One screw-in unit must hold the needle seals of a spray gun, with paint in front and trigger air behind, so that a plant can change them together.

Datum: the floor of the 20 mm cylinder it enters from the rear.

- Ahead of the floor: a pocket 14.8 mm across and 1.15 deep, an M11 x 0.75 thread to 10.1, a 2.5 mm side leak hole centred at 10.8, and a smooth 8.5 mm bore from 12.8 to a ledge at 16.1.
- Needle: 2.96 mm, sliding 2.25 mm. Its hexagon, 4.6 mm over corners, starts 3.2 behind the floor at rest; the piston is at 5.2.
- To be held inside: two 3 x 1.5 O-rings, a wiper with a 5.56 x 2 mm spigot and a flange 0.7 thick, and a guide bush 7.03 mm across and 3 long.

Paint 0.6 MPa with ketones, air 0.5 MPa. Leakage must reach the leak hole. Fitted with a 13 mm socket. 1,200 a year plus spares.

The unit is turned from stainless 303, which stands the thinners. Its 16.6 mm head seats on the cylinder floor, which locks the thread and squeezes a 1.5 mm O-ring to 1.15 mm in the pocket. The nose stops 1 mm short of the ledge, with room for the wiper's flange.

Since the head fixes the depth, the nose seals radially: a 1 mm O-ring on a 7 mm root in the 8.5 mm bore, squeezed 25%.

Both needle O-rings sit in 5.5 mm glands, squeezed 15% on the needle. Wiper and bush close the glands, so no internal grooves are needed. Between them the bore is 3.3 mm, and a 1 mm weep hole drains it into the space round the nose. That space meets the leak hole at any angle of the thread.

The bush lies 2 mm deep, which leaves 1 mm ahead of the needle's hexagon. The cartridge's own 13 mm hexagon is 3.4 mm long and ends 1 mm short of the piston.

The model, in FreeCAD:

```python
"""Cartridge, along x from its nose to the rear. The cylinder's floor is at HEAD_X, 15.1 mm.

CARTRIDGE_X and CYLINDER_X are counted from the front shoulder of the gun's body.
"""

from math import cos, radians, sin
import FreeCAD as App
import Part
from FreeCAD import Vector

CARTRIDGE_X = 18.2
CYLINDER_X = 33.3
NOSE_BORE = 8.5
HEX_AF = 13
HEX_D = 15
GLAND_D, GLAND_L, PAINT_GLAND_X, BUSH_D, BUSH_L, CARTRIDGE_BORE_D = 5.5, 2, 2, 7, 3, 3.3
HEAD_D, HEAD_X = 16.6, CYLINDER_X - CARTRIDGE_X  # the head seats on the cylinder's floor, which locks the thread
CARTRIDGE_HEX_X, CARTRIDGE_L = HEAD_X + 0.8, HEAD_X + 4.2
CARTRIDGE_NOSE_D = NOSE_BORE - 0.1
NOSE_GROOVE_X, NOSE_GROOVE_L, NOSE_GROOVE_D = 0.7, 1.3, 7  # its O-ring seals the paint at any depth of the cartridge
CARTRIDGE_THREAD_D, CARTRIDGE_THREAD_X = 11, 6.2  # the plain shank behind it backs the head's O-ring
BUSH_X = CARTRIDGE_L - 2 - BUSH_L  # sunk, to leave room for the needle's hexagon
AIR_GLAND_X = BUSH_X - GLAND_L
PAINT_GLAND_END = PAINT_GLAND_X + GLAND_L
WEEP_HOLE_X, WEEP_HOLE_D = 5.3, 1  # drains the room between the glands to the leak hole


def turned(*points):
    """Revolves an outline of (x, radius) points about the x axis."""
    outline = [(points[0][0], 0), *points, (points[-1][0], 0), (points[0][0], 0)]
    wire = Part.makePolygon([Vector(x, r, 0) for x, r in outline])
    return Part.Face(wire).revolve(Vector(0, 0, 0), Vector(1, 0, 0), 360)


# Outside, with its chamfers
cartridge = turned(
    (0, CARTRIDGE_NOSE_D / 2 - 0.2),
    (0.2, CARTRIDGE_NOSE_D / 2),
    (CARTRIDGE_THREAD_X, CARTRIDGE_NOSE_D / 2),
    (CARTRIDGE_THREAD_X, CARTRIDGE_THREAD_D / 2 - 0.5),
    (CARTRIDGE_THREAD_X + 0.5, CARTRIDGE_THREAD_D / 2),
    (HEAD_X, CARTRIDGE_THREAD_D / 2),
    (HEAD_X, HEAD_D / 2),
    (CARTRIDGE_HEX_X, HEAD_D / 2),
    (CARTRIDGE_HEX_X, HEX_D / 2),
    (CARTRIDGE_L - 0.5, HEX_D / 2),
    (CARTRIDGE_L, HEX_D / 2 - 0.5),
)

# O-ring groove in the nose
groove_start = Vector(NOSE_GROOVE_X, 0, 0)
groove = Part.makeCylinder(HEAD_D, NOSE_GROOVE_L, groove_start, Vector(1, 0, 0)).cut(
    Part.makeCylinder(NOSE_GROOVE_D / 2, NOSE_GROOVE_L, groove_start, Vector(1, 0, 0))
)

# Hexagon milled on the rear step
hex_r = HEX_AF / cos(radians(30)) / 2
hex_points = [
    Vector(CARTRIDGE_HEX_X, hex_r * cos(radians(a)), hex_r * sin(radians(a)))
    for a in range(0, 360, 60)
]
hexagon = Part.Face(Part.makePolygon(hex_points + hex_points[:1])).extrude(
    Vector(CARTRIDGE_L - CARTRIDGE_HEX_X, 0, 0)
)
hex_waste = Part.makeCylinder(
    HEAD_D, CARTRIDGE_L - CARTRIDGE_HEX_X, Vector(CARTRIDGE_HEX_X, 0, 0), Vector(1, 0, 0)
).cut(hexagon)

# Bore with the paint gland's pocket in front, the air gland's and the bush's behind
bore = turned(
    (0, GLAND_D / 2 + 0.2),
    (0.2, GLAND_D / 2),
    (PAINT_GLAND_END, GLAND_D / 2),
    (PAINT_GLAND_END, CARTRIDGE_BORE_D / 2),
    (AIR_GLAND_X, CARTRIDGE_BORE_D / 2),
    (AIR_GLAND_X, GLAND_D / 2),
    (BUSH_X - 0.2, GLAND_D / 2),
    (BUSH_X, GLAND_D / 2 + 0.2),
    (BUSH_X, BUSH_D / 2),
    (CARTRIDGE_L - 0.2, BUSH_D / 2),
    (CARTRIDGE_L, BUSH_D / 2 + 0.2),
)

# Weep hole, from the bore out through the -Y side
weep_hole = Part.makeCylinder(
    WEEP_HOLE_D / 2, CARTRIDGE_NOSE_D, Vector(WEEP_HOLE_X, 0, 0), Vector(0, -1, 0)
)

result = cartridge.cut(groove).cut(hex_waste).cut(bore).cut(weep_hole).removeSplitter()
Part.show(result)
```
